Trays slide on to this shelf from either side of a serving robot.
Requirements, measured from the middle of the bay:
- End walls of 1.2 mm steel at ±214 mm along the robot, each with 4.2 mm holes at ±60 and ±170 across it, 9 mm below the shelf's top.
- Side frames: the openings' edges turn in along the end walls, from ±235 to ±215 across the robot. The shelf may fill the width but must not stand out past ±235.
- It carries a loose 405 × 305 mm tray with 10 kg, anywhere on it.
- A stiffener 13 mm high, 112 wide and 412 long is welded under its middle and should not be seen from the side.
- The bay below needs its height: nothing lower than 18 mm under the top.
- Hands and trays pass over the edges all day; spills are wiped off.
- Make 600 a year.

The shelf spans 428 mm between the walls and has only 18 mm of depth to do it in. A flat 1.2 mm sheet would sag, so all four edges are folded down 15 mm. With 98 N at mid-span the bending is 10.5 N m, and the two long edges keep the stress near 60 MPa before the stiffener helps. A tray that is slid on from the side can put the whole load on one edge: that doubles the stress to about 125 MPa, still under the 140 MPa that DC01 can be counted on for before it yields. At 15 mm they also hide that stiffener, which reaches 14.2 below the top, and they give hands on the shelf a folded edge in place of a cut one. The cut edge now faces down, where fingers in the bay below can still meet it, so its burr and sharp corners must come off before the coat.

The top is 464 wide, 3 mm inside the cabinet's face on each side. The end flanges are shorter, 424 mm, so they fit between the turned-in frames with 3 mm to spare. Each has four 4.2 mm holes that match the wall, so the rivets set height and level.

DC01 is laser cut, deburred and bent four times, first the long edges and then the end flanges between them. Powder coat gives a wipeable face.

The model, in build123d:

```python
"""Shelf. The rivets in its end flanges set its height and level; its corners clear the reveals."""

from build123d import *

HALF_W = 235
THIN = 1.2
BAY_FRONT = -198
BAY_REAR = 230
SEAM = 0.5
SHELF_EDGE, SHELF_SET_BACK = 15, 3
SHELF_FLANGE = 424
RIVET_HOLE = 4.2
RIVET_X = (60, 170)
RIVET_DOWN = 9
Y = Vector(0, 1, 0)
Z = Vector(0, 0, 1)
SIDES = (1, -1)  # the robot's left, then its right


def pair(x, y):
    return [(s * x, y) for s in SIDES]


SHELF_RIVETS = [p for x in RIVET_X for p in pair(x, -RIVET_DOWN)]


def facing(point, way):
    """The place at a point whose z axis points that way."""
    return Plane(point, z_dir=way).location


def bent(plane, corners, t, r=None):
    """Section of bent sheet: the corners lie on one face, and the metal is to their left."""
    r, near = r or t, [Vector(p) for p in corners]
    ways = [(b - a).normalized() for a, b in zip(near, near[1:])]
    lefts = [Z.cross(w) for w in ways]
    far = [p + (a + b) * (t / (1 + a.dot(b))) for p, a, b in zip(near, [lefts[0], *lefts], [*lefts, lefts[-1]])]
    outside = [a.cross(b).Z > 0 for a, b in zip(ways, ways[1:])]
    with BuildSketch(plane) as profile:
        with BuildLine():
            FilletPolyline(*near, radius=[r + t * o for o in outside])
            FilletPolyline(*far, radius=[r + t * (not o) for o in outside])
            Line(near[0], far[0])
            Line(near[-1], far[-1])
        make_face()
    return profile.sketch


def channel(half, depth):
    """Corners of a channel whose web lies on the sketch's x axis and whose legs point down."""
    return [(half, -depth), (half, 0), (-half, 0), (-half, -depth)]


half_w, half_l = HALF_W - SHELF_SET_BACK, (BAY_REAR - BAY_FRONT) / 2
with BuildPart() as shelf:
    extrude(bent(Plane.XZ, channel(half_w, SHELF_EDGE), THIN), amount=half_l - SEAM, both=True)
    with Locations((0, half_l), (0, -half_l)):
        Box(SHELF_FLANGE + 2 * THIN, 5 * THIN, 4 * THIN, mode=Mode.SUBTRACT)
    extrude(bent(Plane.YZ, channel(half_l, SHELF_EDGE), THIN), amount=SHELF_FLANGE / 2, both=True)
    with Locations(*[facing((x, 0, z), Y) for x, z in SHELF_RIVETS]):
        Hole(RIVET_HOLE / 2)

result = shelf.part
```
